- Keeps a servo motor's leads off the turning end of its shaft. Datum: the guard's front face, z = 0, and the shaft's axis.
- The shaft ends at z = -1.5 and turns at up to 4,200 rpm.
- Three pillars carry the guard, on radius 30.5 at 0°, 120° and 250°, with M3 studs through it.
- Thirteen leads, up to 2.2 mm thick, rise from in front between 18° and 103°, on radii from 20 to 33. They then lie on the rear face in a bundle 8.5 mm thick, which must be held at radius 22.6, 320°.
- Three screws in front, on radius 30 at 60°, 180° and 300°, must stay within reach of a driver.
- The barrel round it has a 73 mm bore.
- Live leads at 320 V; about 110 °C.
- 1,000 a year.

A worn lead must not find metal here, so the guard is an insulator: phenolic laminate, 1.5 mm thick. It is flat, which makes it a part routed from sheet, with no tool to pay for; a laser would char the edges, and char conducts. Tumbling then rounds the edges, as vibration would saw the leads on sharp ones.

The disc is 70 across and clears the barrel by 1.5 mm all round. A window from 12° to 112°, open to the rim and reaching in to radius 19, lets the leads rise. Inside radius 16 the disc stays whole and covers the shaft's end.

Notches 7 mm wide let a driver reach the screws at 180° and 300°; the third lies in the window. Two 3.2 mm holes, 9.5 apart across the bundle, take a cable tie. Three 3.4 mm holes fit the pillars' studs.

The model, in FreeCAD:

```python
"""Lead guard."""

import math
import FreeCAD as App
import Part
from FreeCAD import Vector

M3_HOLE = 3.4
PILLAR_R, PILLAR_ANGLES = 30.5, (0, 120, 250)  # uneven, so that the guard fits one way
CLEAT_R, CLEAT_ANGLES = 30, (60, 180, 300)
GUARD_D, GUARD_T = 70, 1.5  # between the leads and the shaft's end
WINDOW_R, WINDOW_FROM, WINDOW_TO, WINDOW_CORNER, DRIVER_NOTCH_W = 19, 12, 112, 3, 7
LOOP_R = 22.6
LOOP_END = 320
STRAP_T = 1
STRAP_HOLE = 3.2
CABLE_BORE = 8.5  # the twisted leads in their binder

Z = Vector(0, 0, 1)


def polar(r, angle, z=0):
    return Vector(r * math.cos(math.radians(angle)), r * math.sin(math.radians(angle)), z)


STRAP_SPAN = CABLE_BORE + STRAP_T
STRAP_HOLES = [polar(LOOP_R + side * STRAP_SPAN / 2, LOOP_END) for side in (-1, 1)]


def prism(arc, points):
    """A plate as thick as the guard, bounded by an arc and a line through the points."""
    wire = Part.Wire([arc.toShape()] + Part.makePolygon(points).Edges)
    return Part.Face(wire).extrude(Z * GUARD_T)


def upright_edges(shape, r):
    """The upright edges at a radius from the axis."""
    return [e for e in shape.Edges if abs(math.hypot(e.CenterOfMass.x, e.CenterOfMass.y) - r) < 1e-3]


def guard_outline():
    """A disc with a window for the leads, and notches through which a driver reaches the screws in front."""
    middle = (WINDOW_FROM + WINDOW_TO) / 2
    start, end = polar(WINDOW_R, WINDOW_FROM), polar(WINDOW_R, WINDOW_TO)
    window = prism(
        Part.Arc(end, polar(WINDOW_R, middle), start),
        [start] + [polar(GUARD_D, a) for a in (WINDOW_FROM, middle, WINDOW_TO)] + [end],
    )
    window = window.makeFillet(WINDOW_CORNER, upright_edges(window, WINDOW_R))

    outline = Part.makeCylinder(GUARD_D / 2, GUARD_T)
    outline.rotate(Vector(0, 0, 0), Z, middle)  # the seam falls in the window
    outline = outline.cut(window)

    half = DRIVER_NOTCH_W / 2
    low, high = Vector(CLEAT_R, -half, 0), Vector(CLEAT_R, half, 0)
    reach = Vector(DRIVER_NOTCH_W, 0, 0)
    notch = prism(
        Part.Arc(high, Vector(CLEAT_R - half, 0, 0), low),
        [low, low + reach, high + reach, high],
    )
    for a in CLEAT_ANGLES:
        outline = outline.cut(notch.rotated(Vector(0, 0, 0), Z, a))
    return outline.makeFillet(1, upright_edges(outline, GUARD_D / 2))


guard = guard_outline()
for a in PILLAR_ANGLES:
    guard = guard.cut(Part.makeCylinder(M3_HOLE / 2, GUARD_T, polar(PILLAR_R, a)))
for p in STRAP_HOLES:
    guard = guard.cut(Part.makeCylinder(STRAP_HOLE / 2, GUARD_T, p))

result = guard
Part.show(result)
```
